Clamps eight pipetting cones under the cylinder block of a pipetting head.

- Datum: the block's flat underside, at the middle of the row of cones (x across, y along the row; mm).
- Cones: eight, pitch 9 within 0.1. Shank 5.45, with a flange 7.5 across and 2 high that must lie tight against the block, over an O-ring.
- The block reaches from x −16 to +12 and over y ±47. It has M3 threads at x ±8.5, y ±18.
- Two push rods, 5 across, slide through at y ±41. The block guides them. Each has a clip 9 across that must stop against this part on its way up, under 5 N.
- Loads through the cones: 160 N upward when tips are pressed on, up to 100 N downward when they are stripped.
- Free height below: 16.
- Wiped with 70% ethanol.
- 300 a year.

The cones' flanges stand 0.1 mm out of their pockets and bear on the block, so the 160 N of seating goes straight into it. The plate itself only has to resist the 100 N of stripping and the pull of its own screws.

The pockets are 1.9 mm deep for flanges 2 mm high, so that the screws clamp the flanges against the block. With both at 2 mm, nothing would press the flanges up, the O-rings would push them down, and a pocket cut 0.05 mm too deep would leave a gap of 0.05 mm in which the cone can tilt. The plate hangs 0.1 mm clear of the block, and the rods' clips stop that much lower.

The plate is too stiff to follow flanges of unequal height: a low one keeps a gap. The pockets are cut with one tool in one clamping, to the same depth within 0.01 mm, and the cones' designer is asked for flanges equal within 0.01 mm in each head. The worst gap is then 0.02 mm, over which the O-ring still seals.

It is milled from aluminium 6061-T6, 24 × 94 × 6 mm. All eight holes are bored in one clamping, which keeps the pitch. They are 5.5 mm, 0.05 mm over the shanks, so the plate sets the cones' position. The pockets are 7.7 mm across, and leave a 4.1 mm ledge beneath.

The two outer cones overhang the screws by 13.5 and 4.5 mm. At 12.5 N each, they add about 5 MPa at the screws, even if the plate is counted as only 4 mm thick.

The screws bend the plate more, across the row. They are tightened to 0.3 N m, with thread lock, and pull with about 500 N each: 2000 N in all, against 100 N of stripping. Each pulls 6.4 mm out from where the flanges bear, which makes 3200 N mm. Carried by the three nearest webs between the cones' holes, each 3.5 mm wide and again counted as 4 mm thick, that is about 115 MPa. The alloy yields at about 275 MPa, so 1 N m, which an M3 screw could take, would bend the plate for good.

The width of 24 mm just covers the heads of the M3 screws at x ±8.5. The rod holes are 5.5 mm: loose, since the block guides the rods, and small enough for the clips to stop on the underside.

CAD program (FreeCAD, mm):

```python
"""Cone plate."""

import FreeCAD as App
import Part
from FreeCAD import Vector

Z = Vector(0, 0, 1)


def about(middle, pitch, count=2):
    return tuple(middle + pitch * (i - (count - 1) / 2) for i in range(count))


def grid(xs, ys, z):
    return [Vector(x, y, z) for x in xs for y in ys]


CLEAR = {3: 3.4, 5: 5.5}
WELL_PITCH = 9
CHANNELS = about(0, WELL_PITCH, 8)
SEAT = 5.5
CONE_FLANGE = (7.5, 2)
PROUD = 0.1  # the flanges stand out of their pockets, so that the screws clamp them against the block
CONE_PLATE = Vector(24, 94, 6)  # its origin is the middle of its underside
ROD = 5
RODS = about(0, 82)
CONE_SCREWS = grid(about(0, 17), about(0, 4 * WELL_PITCH), 0)  # tightened to 0.3 N m: the plate hangs clear of the block and bends


def drill(piece, points, way, d, depth):
    return piece.cut([Part.makeCylinder(d / 2, depth, point, way) for point in points])


def channels(z, ys=CHANNELS):
    return grid((0,), ys, z)


plate = Part.makeBox(CONE_PLATE.x, CONE_PLATE.y, CONE_PLATE.z, Vector(-CONE_PLATE.x / 2, -CONE_PLATE.y / 2, 0))
plate = drill(plate, channels(CONE_PLATE.z), -Z, SEAT, CONE_PLATE.z)
plate = drill(plate, channels(CONE_PLATE.z), -Z, CONE_FLANGE[0] + 0.2, CONE_FLANGE[1] - PROUD)
plate = drill(plate, channels(CONE_PLATE.z, RODS), -Z, CLEAR[ROD], CONE_PLATE.z)
plate = drill(plate, CONE_SCREWS, Z, CLEAR[3], 12)

result = plate
Part.show(result)
```
